Four posts hold the upper plate of a bottle rack 90 mm above its floor plate, and at 100 racks a year that makes 400 posts. Both plates are 6 mm thick and are held on each post's axis by M4 x 16 screws, countersunk below and round-headed above; the nearest bottles, 118 mm across, have their centres 50 mm to one side of the post and 62 mm to the other two sides along the row. Four full bottles weigh 8.6 kg and lean on the upper plate when the boat heels, at worst with their whole weight, and the rack stands in spilt water and is lifted out and rinsed after each trip.

The post is a plain spacer that must stay square and never rust, so it is acetal bar. It is sawn, then faced, drilled and tapped at each end. Both ends are alike, so one lathe program does both and the post fits either way up.

At 16 mm across it gives each plate a broad shoulder to pull against. The nearest bottle's centre is √(50² + 62²) = 80 mm away, so 13 mm stays free between post and bottle.

The bottles' 84 N shared by four posts is 21 N each. With both ends held, the bending moment is 21 × 90 / 2 = 945 N mm, which gives between 2 and 3 MPa in the drilled section.

A 16 mm screw through a 6 mm plate enters about 10 mm. The M4 holes are 13 mm deep, so the screw clamps the plate before it reaches the bottom, and there is thread enough for plastic.

CAD program (FreeCAD, mm):

```python
"""Rack post."""

import FreeCAD as App
import Part
from FreeCAD import Vector

POST_D = 16
POST_H = 90
POST_TAP = 13
UP = Vector(0, 0, 1)
DOWN = Vector(0, 0, -1)


def bores(shape, places, d, depth):
    """Holes that go down from each place's own Z."""
    return shape.cut([Part.makeCylinder(d / 2, depth, point, -way) for point, way in places])


post = Part.makeCylinder(POST_D / 2, POST_H)
post = bores(post, [(Vector(0, 0, POST_H), UP), (Vector(0, 0, 0), DOWN)], 4, POST_TAP)

result = post
Part.show(result)
```
